This is the rear half of the torso shell of a clockwork walking robot: it butts against the front half on a flat seam, and 100,000 a year are needed, fit for damp sea freight and a boxed drop from 0.8 m. From the seam's centre in the underside (z up, +x toward the key), it hangs on a 2 mm shoulder rod at z 45.5, and clears a 6.1 mm key at z 12.5 and two legs at x ±8 to ±16, 13.2 mm deep, that swing 3.4 mm each way through the underside, where 8 mm wide motor lugs also locate at x ±6.7 to ±7.2. The head's neck, 23.4 × 20.4 mm, enters the top at z 54 and offers a 10.6 × 0.4 mm slot; covers with 3.4 × 0.65 mm slots bridge the seam: washers 0.4 mm thick at x ±19.4, z 51.9, tilted 45°, and under the middle a cap 13 mm across and 3.6 mm high, its edge rounded to 2 mm. The shell may reach 19 mm back and 24 mm to each side.

A thin shell with many openings, at this volume, is a pressing: 0.25 mm DC01, blanked, drawn 17 mm deep, trimmed and pierced, then tinned and lacquered so that its cut edges don't rust.

The side walls have 2° of draft. Edges are rounded to 2.6 mm and corners bevelled, which eases the draw and stiffens the shell.

Three tabs, 3.2 mm wide, leave the seam. Those on the shoulders are spread over their covers; the one below is wrapped round its cover.

A tongue 10.4 mm wide enters the neck's slot with 0.1 mm at each side, and its shoulders bear on the neck.

Rod and key lie on the seam, so each half carries half of both 3 mm rod holes and of the 7.4 mm keyhole. The shell hangs on the rod by the tops of its holes, so their centres lie 0.45 mm below the rod's. The leg openings are 9 × 21 mm: a leg needs 13.2 + 2 × 3.4 = 20 mm. Notches beside them take the lugs with 0.2 mm of play.

The model, in CadQuery:

```python
"""Torso back."""

from math import cos, pi, radians, sin, tan
import cadquery as cq

TIN = 0.25  # gauge of all shells
TAB_R = 0.15  # inside radius of a folded tab
TAB_W = 3.2
TAB_L = 3.6  # a seam tab, spread from the seam
TAB_END_R = 1.2
TAB_SPREAD = 82  # degrees, after springback
TAB_PLAY = 0.2  # at each side of a tab in its slot
WASHER_T = 0.4
SIDE_DRAFT = 2
TORSO_Z = 31.5
TORSO_W, TORSO_D, TORSO_H = 43, 34, 54
TORSO_R = 2.6
SHOULDER_BEVEL, HIP_BEVEL, BELLY_BEVEL = 4.2, 2, 2
FLANK_BEVEL, CHEST_BEVEL, CORNER_BEVEL = 3.8, 4.6, 5.4
ROD_HOLE = 3
KEYHOLE = 7.4  # in the side at +x
NECK_PLAY_X, NECK_GAP = 0.1, 0.7
TONGUE_W, TONGUE_L, TONGUE_SHOULDER = 10.4, 2.6, 0.8  # the shoulders of the tongues bear on the neck
LEG_GAP_X0, LEG_GAP_X1, LEG_GAP_L = 7.6, 16.6, 21  # openings for the legs
BOTTOM_CAP_D, BOTTOM_CAP_H, BOTTOM_CAP_R = 13, 3.6, 2
CAP_TAB_TIP = 1.3  # the bottom tabs are wrapped round the cap, and so far up its wall
NECK_W = 23.4
NECK_D = 20.4
SHOULDER_Z = 77
ROD_D = 2
RUN = 0.1  # play of a pivot in a pierced hole
ARBOR_Z = 44
PLATE_X = 6.7
LUG_W = 8
SIDES = (1, -1)


def rounded_block(facets, radius, inset):
    """The convex body behind the facets (point, outward normal), with round edges; inset gives the inside of its sheet."""
    core = cq.Workplane().box(200, 200, 200)
    for point, normal in facets:
        beyond = cq.Workplane(cq.Plane(point, normal=normal)).workplane(offset=-radius).rect(600, 600).extrude(300)
        core = core.cut(beyond)
    return core.solids().shell(radius - inset).union(core)


def seam_tab():
    """It passes through a seam washer and is spread over it."""
    turn, outer = radians(TAB_SPREAD), TAB_R + TIN
    leaf = TAB_L - TIN - TAB_R + (TAB_R + TIN / 2) * (pi / 2 - turn)
    bend_z = WASHER_T - TAB_R

    def on_leaf(radius, along):
        return (-outer + radius * cos(turn) - along * sin(turn), bend_z + radius * sin(turn) + along * cos(turn))

    return (
        cq.Workplane("YZ", origin=(-TAB_W / 2, 0, 0))
        .moveTo(-1, -TIN)
        .lineTo(-outer, -TIN)
        .tangentArcPoint((0, TAB_R), relative=False)
        .lineTo(0, bend_z)
        .tangentArcPoint(on_leaf(outer, 0), relative=False)
        .lineTo(*on_leaf(outer, leaf))
        .lineTo(*on_leaf(TAB_R, leaf))
        .lineTo(*on_leaf(TAB_R, 0))
        .tangentArcPoint((-TIN, bend_z), relative=False)
        .lineTo(-TIN, TAB_R)
        .tangentArcPoint((-outer, 0), relative=False)
        .lineTo(-1, 0)
        .close()
        .extrude(TAB_W)
        .faces("<Y")
        .edges("#X")
        .fillet(TAB_END_R)
    )


def cap_tab():
    """It passes through the bottom cap and is wrapped round it."""
    outer, side, top = TAB_R + TIN, -BOTTOM_CAP_D / 2, BOTTOM_CAP_H
    wall_z = top - BOTTOM_CAP_R
    tip = wall_z - CAP_TAB_TIP
    return (
        cq.Workplane("YZ", origin=(-TAB_W / 2, 0, 0))
        .moveTo(-1, -TIN)
        .lineTo(-outer, -TIN)
        .tangentArcPoint((0, TAB_R), relative=False)
        .lineTo(0, top - TAB_R)
        .tangentArcPoint((-outer, top + TIN), relative=False)
        .lineTo(side + BOTTOM_CAP_R, top + TIN)
        .tangentArcPoint((side - TIN, wall_z), relative=False)
        .lineTo(side - TIN, tip)
        .lineTo(side, tip)
        .lineTo(side, wall_z)
        .tangentArcPoint((side + BOTTOM_CAP_R, top), relative=False)
        .lineTo(-outer, top)
        .tangentArcPoint((-TIN, top - TAB_R), relative=False)
        .lineTo(-TIN, TAB_R)
        .tangentArcPoint((-outer, 0), relative=False)
        .lineTo(-1, 0)
        .close()
        .extrude(TAB_W)
        .faces(cq.selectors.NearestToPointSelector((0, side - TIN / 2, tip)))
        .edges("#X")
        .fillet(TAB_END_R)
    )


def seam_place(x, z, slope):
    """A place on the seam whose z points out of the shell, leaning by slope toward +x."""
    return cq.Location((x, 0, z), (0, 1, 0), slope)


SHOULDER_TABS = [seam_place(s * (TORSO_W - SHOULDER_BEVEL) / 2, TORSO_H - SHOULDER_BEVEL / 2, s * 45) for s in SIDES]
BOTTOM_TAB = seam_place(0, 0, 180)
TORSO_TABS = [(place, seam_tab) for place in SHOULDER_TABS] + [(BOTTOM_TAB, cap_tab)]


def with_tabs(shell, tabs):
    """A half shell with its seam tabs, each given as (place, shape)."""
    notch = cq.Workplane().box(TAB_W, 2 * (TIN + TAB_R), 4 * TIN)
    for place, tab in tabs:
        shell = shell.cut(cq.Workplane(obj=notch.val().moved(place)))
        shell = shell.union(cq.Workplane(obj=tab().val().moved(place)))
    return shell


def torso_form(inset):
    """The drawn form of half the torso, open toward +y: its outside, or with inset its inside."""
    x, y, z = TORSO_W / 2, -TORSO_D / 2, TORSO_H
    facets = [((0, y, 0), (0, -1, 0)), ((0, -y, 0), (0, 1, 0)), ((0, 0, z), (0, 0, 1)), ((0, 0, 0), (0, 0, -1)),
              ((0, y, z - CHEST_BEVEL), (0, -1, 1)), ((0, y, BELLY_BEVEL), (0, -1, -1))]
    for s in SIDES:
        facets += [((s * x, 0, 0), (s, -tan(radians(SIDE_DRAFT)), 0)),
                   ((s * x, 0, z - SHOULDER_BEVEL), (s, 0, 1)),
                   ((s * x, 0, HIP_BEVEL), (s, 0, -1)),
                   ((s * (x - FLANK_BEVEL), y, 0), (s, -1, 0)),
                   ((s * (x - CORNER_BEVEL), y, z - CHEST_BEVEL), (s, -1.4, 1))]
    other_half = cq.Workplane("XZ").rect(200, 200).extrude(-100)
    return rounded_block(facets, TORSO_R, inset).cut(other_half)


def neck_opening():
    """The opening in the top of the torso, less the two tongues that hold the head."""
    top = cq.Workplane("XY", origin=(0, 0, TORSO_H))
    length = NECK_D + 2 * NECK_GAP
    tongues = top.rarray(1, length, 1, 2).box(TONGUE_W, 2 * TONGUE_L, 2).edges("|Z").fillet(TAB_END_R)
    shoulders = top.rarray(1, length, 1, 2).box(TONGUE_W + 2 * TONGUE_SHOULDER, 2 * NECK_GAP, 2)
    return top.box(NECK_W + 2 * NECK_PLAY_X, length, 2).cut(tongues).cut(shoulders)


def leg_openings():
    """The openings for the legs in the underside, each with a notch for a lug of the motor."""
    notches = (
        cq.Workplane()
        .rarray(2 * LEG_GAP_X0, 1, 2, 1)
        .box(2 * (LEG_GAP_X0 - PLATE_X + TAB_PLAY), LUG_W + 2 * TAB_PLAY, 2)
    )
    return (
        cq.Workplane()
        .rarray(LEG_GAP_X0 + LEG_GAP_X1, 1, 2, 1)
        .box(LEG_GAP_X1 - LEG_GAP_X0, LEG_GAP_L, 2)
        .edges("|Z")
        .fillet(1)
        .union(notches)
    )


ROD_HOLE_Z = SHOULDER_Z - TORSO_Z - (ROD_HOLE - ROD_D - RUN) / 2  # the shell hangs on the rod by the top of this hole

rod_hole = cq.Workplane("YZ", origin=(-TORSO_W, 0, ROD_HOLE_Z)).circle(ROD_HOLE / 2).extrude(2 * TORSO_W)
keyhole = cq.Workplane("YZ", origin=(0, 0, ARBOR_Z - TORSO_Z)).circle(KEYHOLE / 2).extrude(TORSO_W)

shell = (
    torso_form(0)
    .cut(torso_form(TIN))
    .cut(neck_opening())
    .cut(leg_openings())
    .cut(rod_hole)
    .cut(keyhole)
)

result = with_tabs(shell, TORSO_TABS)
```
